The upper part of a plough's cable chute has a flat front that stands out on both sides of the blade. A strip on each side is to ease the soil past it.

- Datum: the blade's top bolt hole and the blade's flank.
- The chute's front lies 36 mm behind the bolt line and reaches 16.5 mm out from the flank.
- The plates that clamp the blade have their rear edge 24 mm behind the bolt line. The blade slides along them to other holes, so the strip must clear that edge over its whole length.
- The chute's top is 122 mm above the datum. Another deflector takes over 408 mm below it.
- At full depth only the lowest 100 mm or so runs in soil, with up to 0.5 kN on it.
- 80 a year, half for each side.

Only 12 mm lie between the clamp plates and the chute's front, so a long, slender ramp has no room here. The strip is 10 mm thick, which leaves 2 mm for the blade to slide past the clamps. A fillet weld along the blade's flank would fill that gap, so the long weld runs along the strip's other edge, on the chute. Only a short weld across the top end, above the clamps, ties the strip to the blade. The soil presses the strip into the corner between flank and chute. The 1 mm land gives the long weld a throat of only 0.7 mm, but even if 100 mm of it took the whole 0.5 kN, that would be about 7 N/mm², so it is enough.

It lies flat on the chute's front, 15 mm wide, with its thick edge against the blade's flank. From there its face is ground down to a 1 mm land near the chute's side. This makes a steep ramp, about 57° to the direction of travel, but most of it works above the ground.

The length is 530 mm, from the chute's top down to the next deflector, in one section throughout. Turned end for end, the same piece fits the other side, so one drawing covers all 80.

The lowest part meets stones, so it is cut by laser from 450 HB wear plate and preheated for welding.

CAD program (build123d, mm):

```python
"""Chute nose.

x = 0 is the thick edge, on the blade's flank; the chute's side lies toward -x.
y runs along the blade from the strip's middle, 143 mm below the top bolt hole.
z runs forward from the chute's front, 36 mm behind the bolt line.
"""

import math
from build123d import *

BLADE_T = 15
BLADE_TOP = 122
WEDGE_TOP = -408
NOSE_T = 10
EDGE_LAND = 1


def region(points):
    corners, arcs, ends = [Vector(*p[:2]) for p in points], [], []
    if sum(a.X * b.Y - a.Y * b.X for a, b in zip(corners, corners[1:] + corners[:1])) < 0:
        return region(points[::-1])
    for k, (p, c) in enumerate(zip(points, corners)):
        r = p[2] if len(p) > 2 else 0
        back, on = (corners[k - 1] - c).normalized(), (corners[(k + 1) % len(corners)] - c).normalized()
        half = math.radians(back.get_angle(on)) / 2
        ends.append((c + back * (r / math.tan(half)), c + on * (r / math.tan(half))))
        arcs.append([Edge.make_three_point_arc(ends[-1][0], c + (back + on).normalized() * (r / math.sin(half) - r), ends[-1][1])] if r else [])
    edges = []
    for k, arc in enumerate(arcs):
        a, b = ends[k][1], ends[(k + 1) % len(ends)][0]
        edges += arc + ([Edge.make_line(a, b)] if (b - a).length > 1e-6 else [])
    return Face(Wire(edges))


def ramp(back, wide, t):
    """The section of a strip that is ground from a land up to its whole thickness at its back."""
    return region([(back - wide, 0), (back, 0), (back, t), (back - EDGE_LAND, t), (back - wide, EDGE_LAND)])


with BuildPart() as part:
    extrude(Plane.XZ * ramp(0, BLADE_T, NOSE_T), amount=(BLADE_TOP - WEDGE_TOP) / 2, both=True)

result = part.part
```
